This connector takes the load current from the top of a thyristor to the next conductor on the circuit plate. Origin: centre of the top face of a 10 × 10 mm contact plate on the chip; z up, sizes in mm.

- The contact plate has a 4 mm central hole. A 0.3 mm trigger wire rises through it and runs off toward −y, with its underside at z = 1.77.
- The chip is 12 square, its top at z = −1. Its rim differs from this part by up to 1,800 V; keep 0.8 away, in gel.
- The target conductor's face is at z = −1.9, x −7 to −0.5, from y = 7 to y = 22.
- A conductor at another potential lies beside the target, at the same height, from x = 0.5.
- Current 167 A rms; fault 25,300 A²s.
- A thin lead is soldered on top.

400,000 a year.

Copper strip 1 mm thick carries the fault and still passes 0.77 mm under the trigger wire. The base covers the whole 10 × 10 mm contact plate and repeats its 4 mm hole.

The arm is 4.2 mm wide, x −5 to −0.8, so its foot stays on the target and 1.3 mm from the conductor beside it. Its 4.2 mm² runs at 167 / 4.2 = 40 A/mm². That is acceptable over so short an arm, cooled at both ends. The fault heats it about 10 K from 125 °C.

The chip's rim sets the bend. The arm stays level until just past y = 6, so it clears the rim by 1 mm, then drops 1.9 mm at 45°. The foot ends at y = 13 and gives about 3.7 mm of flat solder length.

A progressive die pierces the hole, notches the arm free, forms the step at 1 mm inside radius and blanks the part. The copper stays bare for soldering.

The part in build123d (millimetres):

```python
"""Cathode bridge."""

from math import radians, tan
from build123d import *

BEND_R = 1
BASE_T = 3
CERAMIC_T = 0.38
FOIL_T = 0.3
LAND_R = 0.5
CHIP_T = 0.4
SPACER_T = 0.5
PLATE_W = 10
PLATE_T = 1
GATE_HOLE = 4
BRIDGE_T, BRIDGE_ARM, BRIDGE_KNEE, BRIDGE_REACH, BRIDGE_ANGLE = 1, 4.2, 6.8, 13, 45
CERAMIC_Z = BASE_T + FOIL_T  # the solder between the layers has no thickness
LAND_Z = CERAMIC_Z + CERAMIC_T
SPACER_Z = LAND_Z + FOIL_T
CHIP_Z = SPACER_Z + SPACER_T
PLATE_Z = CHIP_Z + CHIP_T
BRIDGE_Z = PLATE_Z + PLATE_T


def rectangle(w, l):
    return [(-w / 2, -l / 2), (w / 2, -l / 2), (w / 2, l / 2), (-w / 2, l / 2)]


BRIDGE = [*rectangle(PLATE_W, PLATE_W)[:3], (BRIDGE_ARM - PLATE_W / 2, PLATE_W / 2),
          (BRIDGE_ARM - PLATE_W / 2, BRIDGE_REACH), (-PLATE_W / 2, BRIDGE_REACH)]
BRIDGE_DROP = BRIDGE_Z - SPACER_Z
BRIDGE_LINE = [(-PLATE_W / 2, 0), (BRIDGE_KNEE, 0),
               (BRIDGE_KNEE + BRIDGE_DROP / tan(radians(BRIDGE_ANGLE)), -BRIDGE_DROP), (BRIDGE_REACH, -BRIDGE_DROP)]


def bent_section(line, thickness):
    """The section of a strip that is bent along a middle line."""
    with BuildSketch() as section:
        with BuildLine():
            FilletPolyline(*line, radius=BEND_R + thickness / 2)
        trace(line_width=thickness)
    return section.sketch


with BuildPart() as bridge:
    with BuildSketch(Plane.YZ), Locations((0, BRIDGE_T / 2)):
        add(bent_section(BRIDGE_LINE, BRIDGE_T))
    extrude(amount=PLATE_W, both=True)
    with BuildSketch() as plan:
        Polygon(*BRIDGE, align=None)
        fillet(plan.vertices(), LAND_R)
        Circle(GATE_HOLE / 2, mode=Mode.SUBTRACT)
    extrude(amount=PLATE_W, both=True, mode=Mode.INTERSECT)

result = bridge.part
```
